This is the sliding jaw of an electric gripper. It sits on two ball-guide blocks, 17 mm wide, centred 12.75 mm either side of its middle; their tops are the datum, and each has four M2 threads on 8 x 12 mm, 2.5 mm deep. A pinion of module 0.6, 20° and 6 mm pitch radius drives it, with its axis 18 mm to one side and its teeth from 0 to 7 mm up. The jaw travels 41 mm between end plates 91 mm apart. On the pinion's side stand a ledge (9.75 mm out, 0.3 mm below the datum), a spine (13 mm out) and a cover (10.5 mm out, 7.5 mm up). Fingers 45 mm long take four M4 screws in a row, 14 mm apart, with 6 mm sleeves. One finger may push 280 N, or bear 300 N along its length. Splashes reach it. Make 3,000 a year.

Travel and end plates fix the length: 91 - 41 = 50 mm. I mill the jaw from 42CrMo4 flat bar and cut the rack into it, so no joint lies between the teeth and the finger's seat. The teeth are induction hardened and the whole is blackened, then dipped in water-displacing rust-preventive oil, as blackening alone does not keep splashes from rusting this steel. Splashes wash the oil off in time, so the user must wipe the jaw with it again whenever the guides are greased, and sooner if it looks dry.

The pad is 17 mm wide, like the blocks, and 10 mm high. Its eight M2 heads sink 6 mm, leaving 4 mm under them, so M2 x 6 screws engage 2 mm of the blocks' threads. The finger threads start below sleeve seats 2.5 mm deep and end 7.5 mm below the finger face; only their 3.3 mm drill runs right through. Threads right through would open onto the guide blocks, and a screw that reached more than 10 mm down would press on a block and strain the M2 screws. The tap's lead, three pitches or 2.1 mm, dies out at 9.6 mm, so too long a screw jams in the jaw, short of the block. It would leave its finger loose, though: finger screws must reach no deeper than 7.5 mm. The 5 mm of thread is more than the 3.2 mm of an M4 nut.

The rack's ledge is 7 mm high and passes 0.5 mm under the cover; its tips stay 0.4 mm from the spine. A 0.5 mm fillet between ledge and pad guards against cracks in the quench.

Screw clearance would leave the mesh to chance. A shoulder 40 mm long reaches 1.2 mm down and bears on both blocks' flanks, which sets the rack's distance and takes the pinion's thrust.

The model, in CadQuery:

```python
"""Jaw. Its teeth are induction hardened; the whole is blackened, then oiled against splashes."""

from math import pi, radians, sqrt, tan
import cadquery as cq

LEAD = 0.3  # lead-in of small bores and shaft ends
TAP_DRILL = {2: 1.6, 2.5: 2.05, 3: 2.5, 4: 3.3, 5: 4.2}
CLEAR = {2: 2.4, 2.5: 2.9, 3: 3.4, 4: 4.5}
LANE_Y = 18
BLOCK_W = 17
BLOCK_HOLE_X = 4
BLOCK_HOLE_Y = 6
BLOCK_X = 12.75
STROKE = 40
JAW_L, JAW_W, JAW_H, JAW_R, JAW_EDGE = 50, 17, 10, 1, 0.3
JAW_X = STROKE / 2
JAW_BORE_D, JAW_BORE_DEPTH = 4, 6
JAW_FILLET = 0.5  # between pad and rack, against cracks in the quench
FINGER_PITCH, SLEEVE_D, SLEEVE_DEPTH = 14, 6, 2.5  # finger face: four M4 in seats for 6 mm centring sleeves
FINGER_THREAD_DEPTH = 7.5  # from the finger face; too long a screw jams here, short of the guide block
RACK_H = 7
DATUM_L, DATUM_W, DATUM_H = 40, 1, 1.2  # a shoulder on the blocks' ground flanks sets the rack's mesh and takes its thrust
PRESSURE_ANGLE, BACKLASH = 20, 0.03
RACK_MODULE, PINION_TEETH = 0.6, 20
PINION_R = RACK_MODULE * PINION_TEETH / 2
RACK_PITCH, RACK_LINE = pi * RACK_MODULE, LANE_Y - PINION_R
RACK_TIP = RACK_LINE + RACK_MODULE
RACK_GAPS = [-JAW_X + k * RACK_PITCH for k in range(-2, 24)]


def four(x, y):
    return [(x, y), (-x, y), (-x, -y), (x, -y)]


BLOCK_HOLES = four(BLOCK_HOLE_X, BLOCK_HOLE_Y)
JAW_SCREWS = [(x + centre, y) for centre in (-BLOCK_X, BLOCK_X) for x, y in BLOCK_HOLES]
FINGER_HOLES = [(FINGER_PITCH * (k - 1.5), 0) for k in range(4)]

pad = (
    cq.Workplane("XY")
    .box(JAW_L, JAW_W, JAW_H, centered=(True, True, False))
    .edges("|Z")
    .fillet(JAW_R)
    .faces(">Z")
    .edges()
    .chamfer(JAW_EDGE)
)
foot = (
    cq.Workplane("XY")
    .box(JAW_L, JAW_W / 2 + RACK_TIP, RACK_H, centered=(True, False, False))
    .translate((0, -JAW_W / 2, 0))
    .edges("|Z and <Y")
    .fillet(JAW_R)
)
datum = (
    cq.Workplane("XY")
    .box(DATUM_L, DATUM_W, DATUM_H, centered=(True, False, False))
    .translate((0, BLOCK_W / 2, -DATUM_H))
)
bend = JAW_FILLET * (1 - sqrt(0.5))
web = (
    cq.Workplane("YZ")
    .moveTo(JAW_W / 2, RACK_H)
    .lineTo(JAW_W / 2 + JAW_FILLET, RACK_H)
    .threePointArc((JAW_W / 2 + bend, RACK_H + bend), (JAW_W / 2, RACK_H + JAW_FILLET))
    .close()
    .extrude(JAW_L / 2 - JAW_R, both=True)
)

slope, root = tan(radians(PRESSURE_ANGLE)), 1.25 * RACK_MODULE
half = RACK_PITCH / 4 + BACKLASH / 2
gap = (
    cq.Workplane("XY")
    .polyline([(-half + root * slope, -root), (half - root * slope, -root), (half + root * slope, root), (-half - root * slope, root)])
    .close()
    .extrude(RACK_H)
    .val()
)
gaps = (
    cq.Workplane("XY")
    .pushPoints([(x, RACK_LINE) for x in RACK_GAPS])
    .eachpoint(lambda loc: gap.moved(loc))
)

jaw = (
    pad.union(foot)
    .union(datum)
    .union(web)
    .cut(gaps)
    .faces(">Z")
    .workplane(origin=(0, 0, JAW_H))
    .pushPoints(JAW_SCREWS)
    .cboreHole(CLEAR[2], JAW_BORE_D, JAW_BORE_DEPTH)
    .pushPoints(FINGER_HOLES)
    .cskHole(SLEEVE_D, SLEEVE_D + 2 * LEAD, 90, SLEEVE_DEPTH)
    .pushPoints(FINGER_HOLES)
    .cboreHole(TAP_DRILL[4], 4, FINGER_THREAD_DEPTH)
)

result = jaw
```
